The part takes light from an LED on a circuit board to a front panel, over the roof of a module cage. Datum (mm): x from the port's middle, y back from the cage's mouth, z from the board.
- LED: x −2, y 95, top at z 1.1. Leave about 0.5 above it.
- Panel hole: 2 round, x 0, z 17.35. The light should show near y 1.
- Cage roof: z 14.25.
- Two sheet rings, 1.6 bore, hold it at x −2, z 16.15. They start as forks, open at the top, and are closed over the rod once it lies in them. Their facing sides are at y 19.6 and 29.4, and must fix its position along y.
- A holder grips it upright above the LED: socket 1.72, with ribs leaving 1.4. The holder's top, at z 10.15, must set how far it goes in.

Indoor electronics, −55 to +85 °C. 400,000 a year.

Clear polycarbonate suits the temperature and moulds well at this volume. The rings set the diameter at 1.6 mm.

The bend above the LED decides whether light gets through. At a centre radius of 4 mm, light along the inner side meets the outer skin at a sine of 3.2/4.8 = 0.67; polycarbonate needs 0.63 for total reflection. At 3.2 mm the figure is 0.60, and light leaks out.

The rod then runs straight along the roof. Between y 15.5 and 9 it steps 2 mm sideways and 1.2 mm up, on 8 mm radii, and ends straight through the panel.

Two collars of 2.2 mm sit just inside the rings, 0.05 mm clear, and place the rod lengthwise. A third stops on the holder's top, which leaves the end face 0.55 mm above the LED.

The mould is polished and parts along the rod's middle line. The gate goes on the leg's collar, away from the end faces and the reflecting skin.

The part in OpenSCAD (millimetres):

```openscad
/*
Light pipe. About the face that looks down on the board's LED, which lies at x -2, y 95, z 1.65 from the brief's datum.
PIPE_Z and HOLDER_Z count from the underside of the cage, 0.45 above the board.
*/

$fn = 96;

T = 0.25;  // sheet of the rings, bent up to an inside radius of one thickness
SLOT_PLAY = 0.05;
RELIEF = 0.2;
CARRIER_Y = 24.5;
FORK_PITCH = 4;
FORK_ROOT = 5.6;
FORK_Y = FORK_ROOT - RELIEF - 1.5 * T;
PIPE_D = 1.6;
PIPE_Z = 15.7;
PIPE_R = 4;
PIPE_TIP = 1;
LEG_Y = 95;
PIPE_X = -FORK_PITCH / 2;  // the forks that close to rings; the nose steps over to the middle of the port
NOSE_RISE = 1.2;  // and up, which leaves a web of 1.6 between the panel's cut-out for the cage and a hole of 2 for the pipe
STEP_FROM = 9;
STEP_TO = 15.5;
STEP_R = 8;
COLLAR_D = 2.2;  // two collars lie between the forks; a third seats on the holder
COLLAR_L = 1.2;
COLLAR_Y = FORK_Y - (T + COLLAR_L) / 2 - SLOT_PLAY;
HOLDER_H = 8.5;
HOLDER_Z = 1.2;  // holder and pipe end 0.55 above a board LED that is 1.1 high

top = PIPE_Z - HOLDER_Z;

// Corners of the pipe's run, from above the leg to the nose.
function pipe_run() = [
    [0, 0, top],
    [0, STEP_TO - LEG_Y, top],
    [-PIPE_X, STEP_FROM - LEG_Y, top + NOSE_RISE],
    [-PIPE_X, PIPE_TIP - LEG_Y, top + NOSE_RISE]
];

function unit(v) = v / norm(v);

// Stations [point, heading] of an arc of radius r that rounds corner c between a and b.
function bend(a, c, b, r) =
    let (
        u = unit(c - a),
        v = unit(b - c),
        turn = acos(u * v),
        inward = unit(v - cos(turn) * u),
        start = c - r * tan(turn / 2) * u,
        steps = ceil(turn * $fn / 360)
    )
    [for (i = [0 : steps])
        let (t = turn * i / steps)
        [start + r * sin(t) * u + r * (1 - cos(t)) * inward,
         cos(t) * u + sin(t) * inward]];

// Circle of diameter d, square to the heading of a station.
function ring(station, d) =
    let (
        h = station[1],
        u = unit([1, 0, 0] - h[0] * h),
        v = cross(h, u)
    )
    [for (i = [0 : $fn - 1])
        let (t = 360 * i / $fn)
        station[0] + d / 2 * (cos(t) * u + sin(t) * v)];

// Round bar of diameter d along a list of stations.
module sweep(path, d) {
    n = $fn;
    last = len(path) - 1;
    polyhedron(
        points = [for (s = path) each ring(s, d)],
        faces = [
            [for (i = [0 : n - 1]) i],
            for (k = [0 : last - 1], i = [0 : n - 1])
                let (a = k * n + i, b = k * n + (i + 1) % n)
                each [[a, a + n, b + n], [a, b + n, b]],
            [for (i = [n - 1 : -1 : 0]) last * n + i]
        ],
        convexity = 4
    );
}

module collar() {
    cylinder(d = COLLAR_D, h = COLLAR_L, center = true);
}

module light_pipe() {
    corners = [[0, 0, 0], each pipe_run()];
    radii = [PIPE_R, STEP_R, STEP_R];
    end = len(corners) - 1;
    path = [
        [corners[0], unit(corners[1] - corners[0])],
        for (i = [1 : end - 1])
            each bend(corners[i - 1], corners[i], corners[i + 1], radii[i - 1]),
        [corners[end], unit(corners[end] - corners[end - 1])]
    ];

    union() {
        sweep(path, PIPE_D);
        for (hand = [-1, 1])
            translate([0, CARRIER_Y + hand * COLLAR_Y - LEG_Y, top])
                rotate([90, 0, 0])
                    collar();
        translate([0, 0, HOLDER_H + COLLAR_L / 2])
            collar();
    }
}

light_pipe();
```
